- Job: ends the travel of a robot's elbow joint both ways, by holding two buffers in the path of a lug on the upper arm.
- Datum: the elbow axis, x forward and y up, on the housing's flat side face.
- Buffers: 12 mm diameter, 24 mm long, each on an M6 tail 10 mm long. Their axes lie at 117.5 mm radius, 9 mm above the face. The lug must meet their noses at 28.5° and 96.5°.
- The lug sweeps radii 108 to 127 mm. The arm passes 18 mm above the face.
- Seat: an A356 wall 24 mm thick, reaching from x = 77 forward to x = 160; behind it there is only a web under the plate's inner edge, which tapers out at x = 48. A harness clamp starts at y = 130, between x = 84 and x = 152. The reducer's seat takes up everything inside 96 mm radius.
- Load: 8.3 kN from the drive at its peak, about 22 kN once in an overrun.
- 300 a year.

The plate fills the sector between the two landing angles, with each end cut back 24 mm so that a buffer's nose lands on its angle. I use S355, 15 mm thick. That holds the 12 mm buffers and stays 3 mm under the passing arm. The outline is laser-cut, which needs no tooling, then drilled, reamed and tapped.

Screw friction alone shouldn't take a 22 kN blow, so two 12 mm hardened dowels do. The blow passes to one side of the pair, and that lever puts up to about 27 kN on the worse dowel: 27,000/113 = 240 MPa in shear. One dowel sits in a tab outside the lug's path.

The dowel holes are blind, which traps the pins, and are reamed 0.1 mm over size so that both go in. The 28 mm pins stand 11 mm out of the casting and may be 0.5 mm over length. In holes 11 mm deep such a pin would hold the plate 0.5 mm off its seat, so they are 12 mm deep and reamed to 11 mm. Their floor is milled flat, since a drill's point would break through the top. Two M8 screws hold the plate down, with their heads sunk below its top. The inner edge is cut to 104 mm radius, clear of the reducer.

The model, in build123d:

```python
"""Elbow stop. A tab outside the lug's path takes the front dowel."""

from math import radians, tan
from typing import NamedTuple
from build123d import *

class Bore(NamedTuple):
    """A stepped seat on the z axis of `at`: (diameter, z of its floor) from the mouth inward, with a lead-in."""
    at: Location
    mouth: float
    steps: list


class Holes(NamedTuple):
    """Holes along the z axis of `at`, from `mouth` to `end`.
    kind: clear, blind (with the drill's point), countersunk, reamed (over a deeper drilling), dowel (reamed to its end), tapped (blind) or threaded (through)."""
    at: Location
    points: list
    d: float
    mouth: float
    end: float
    kind: str = "clear"
    head: tuple = None  # counterbore or spot face: diameter, z of its floor


class Buffer(NamedTuple):
    """A slug of soft aluminium on a threaded tail. It bears the drive's peak torque unharmed; an overrun at speed upsets it, and it is then renewed."""
    d: float
    length: float
    thread: int
    tail: float


class ArmStop(NamedTuple):
    """A steel plate in the path of a lug of the upper arm, with a buffer on each end; `faces` are the angles at which the lug lands."""
    low: float
    thick: float
    faces: tuple
    radius: float  # of the buffers
    buffer: Buffer
    bolts: list
    dowels: list
    dowel: tuple  # diameter, length, part in the casting


def buffer_places(stop):
    """On the two ends of a stop plate: x away from the joint's axis, z toward the lug."""
    high = stop.thick - stop.buffer.d / 2
    return [Rot(0, 0, angle) * Plane((stop.radius, way * stop.buffer.length, high), x_dir=(1, 0, 0), z_dir=(0, -way, 0)).location for angle, way in zip(stop.faces, (1, -1))]


PITCH = {3: 0.5, 4: 0.7, 5: 0.8, 6: 1.0, 8: 1.25, 10: 1.5, 12: 1.75, 16: 2.0}
TAP_DRILL = {3: 2.5, 4: 3.3, 5: 4.2, 6: 5.0, 8: 6.8, 10: 8.5, 12: 10.2, 16: 14.0}
CLEAR = {3: 3.4, 4: 4.5, 5: 5.5, 6: 6.6, 8: 9.0, 10: 11.0, 12: 13.5, 16: 17.5}
drill_point = 0.3
stock = 3
elbow_range = (40, 265)
elbow_zero = 180
HERE = Location()
elbow_lug = (108, 127, 238, 302, 99)
overrun, seat_rim = 1.5, 13
stop_dowel_play = 0.1  # the plates are reamed so far over their dowels, so that both go in
ELBOW_STOP = ArmStop(96, 15, (elbow_lug[3] + elbow_range[1] - elbow_zero + overrun - 360, elbow_lug[2] + elbow_range[0] - elbow_zero - overrun),
                     sum(elbow_lug[:2]) / 2, Buffer(12, 24, 6, 10), [(88, 100), (140, 110)], [(108, 113), (141, 73)], (12, 28, 17))
case_rear = 77
case_front = 160
case_low = 56


def plane_of(at, z=0.0):
    return Plane(at * Pos(0, 0, z))


def outline(points, plane=Plane.XY):
    """A polygon; a third number rounds that corner."""
    with BuildSketch(plane) as sketch:
        Polygon(*[p[:2] for p in points], align=None)
        for x, y, *radius in points:
            if radius:
                fillet(sketch.vertices().sort_by_distance((x, y, 0))[0], radius[0])
    return sketch.sketch


def turn(profile, at=HERE, mode=Mode.ADD):
    """Revolves (radius, z) points about the z axis of `at`."""
    frame = Plane(at)
    section = outline(profile, Plane(frame.origin, x_dir=frame.x_dir, z_dir=-frame.y_dir))
    revolve(section, Axis(frame.origin, frame.z_dir), mode=mode)


def inset_outline(points, inset):
    """The same polygon with every side moved inward."""
    spots = [Vector(*p[:2]) for p in points]
    sense = 1 if sum(a.cross(b).Z for a, b in zip(spots, spots[1:] + spots[:1])) > 0 else -1
    moved = []
    for k, (x, y, *radius) in enumerate(points):
        a, b = (spots[k] - spots[k - 1]).normalized(), (spots[(k + 1) % len(spots)] - spots[k]).normalized()
        shift = Vector(-a.Y - b.Y, a.X + b.X) * (sense * inset / (1 + a.dot(b)))
        moved.append((x + shift.X, y + shift.Y, *[max(r - inset * (1 if sense * a.cross(b).Z > 0 else -1), 1) for r in radius]))
    return moved


def prism(points, start, end, at=HERE, mode=Mode.ADD, taper=0.0):
    section = outline(points, plane_of(at, start))
    if taper:
        loft([section, outline(inset_outline(points, abs(end - start) * tan(radians(taper))), plane_of(at, end))], ruled=True, mode=mode)
    else:
        extrude(section, amount=end - start, dir=Plane(at).z_dir, mode=mode)


def rods(points, d, start, end, at=HERE, mode=Mode.ADD):
    with Locations(plane_of(at, (start + end) / 2)):
        with Locations(*points):
            Cylinder(d / 2, abs(end - start), mode=mode)


def disc(d, start, end, at=HERE, mode=Mode.ADD):
    rods([(0, 0)], d, start, end, at, mode)


def inward(feature):
    end = feature.steps[0][1] if isinstance(feature, Bore) else feature.end
    return 1 if end > feature.mouth else -1


def drill_end(holes):
    """Where the drill's full diameter ends: past a blind thread or a reamed length."""
    extra = 3 * PITCH[holes.d] if holes.kind == "tapped" else 1 if holes.kind == "reamed" else 0
    return holes.end + inward(holes) * extra


def drill(*patterns):
    for holes in patterns:
        rods(holes.points, holes.d, holes.mouth, holes.end, holes.at, Mode.SUBTRACT)
        if holes.kind in ("tapped", "reamed"):
            pilot = TAP_DRILL[holes.d] if holes.kind == "tapped" else holes.d - 0.2
            rods(holes.points, pilot, holes.end, drill_end(holes), holes.at, Mode.SUBTRACT)
        if holes.head:
            rods(holes.points, holes.head[0], holes.mouth - inward(holes) * stock, holes.head[1], holes.at, Mode.SUBTRACT)
        if holes.kind == "blind":
            for point in holes.points:
                turn([(0, holes.end), (holes.d / 2, holes.end), (0, holes.end + inward(holes) * drill_point * holes.d)], holes.at * Pos(*point), Mode.SUBTRACT)
        if holes.kind == "countersunk":
            wide, seat = holes.head
            for point in holes.points:
                turn([(0, seat), (wide / 2, seat), (0, seat + inward(holes) * wide / 2)], holes.at * Pos(*point), Mode.SUBTRACT)


def stop_bolts(stop):
    return Holes(HERE, stop.bolts, CLEAR[8], stop.thick, 0, head=(14, stop.thick - 8.5))


def stop_dowels(stop):
    """Reamed as far as the pins stand out, and 1 deeper to a floor that is milled flat: a pin may be 0.5 over length."""
    d, length, driven = stop.dowel
    return Holes(HERE, stop.dowels, d + stop_dowel_play, 0, length - driven, "reamed")


def buffer_threads(stop):
    return [Holes(place, [(0, 0)], stop.buffer.thread, 0, -stop.buffer.tail - 2, "tapped") for place in buffer_places(stop)]


def on_seat(stop, end, radius, ahead=0):
    """A point in line with the seat of a buffer, or so far from it toward the lug."""
    return tuple((buffer_places(stop)[end] * Pos(radius - stop.radius, 0, ahead)).position)[:2]


def make_stop_plate(stop, points, inner):
    with BuildPart() as part:
        prism([on_seat(stop, 0, inner - 9), *points, on_seat(stop, 1, inner - 9)], 0, stop.thick)
        disc(2 * inner, 0, stop.thick, mode=Mode.SUBTRACT)
        drill(stop_bolts(stop), stop_dowels(stop), *buffer_threads(stop))
    return part.part


stop, tab, front, top = ELBOW_STOP, elbow_lug[1] + 6, case_front - 4, 127

result = make_stop_plate(stop, [(*on_seat(stop, 0, tab), 2), (*on_seat(stop, 0, tab, stop.buffer.length + 14), 4), (front, case_low + 4, 6), (front, top, 6), (case_rear, top, 20),
                              (*on_seat(stop, 1, stop.radius + seat_rim + 6, -30), 20), on_seat(stop, 1, stop.radius + seat_rim)], elbow_lug[0] - 4)
```
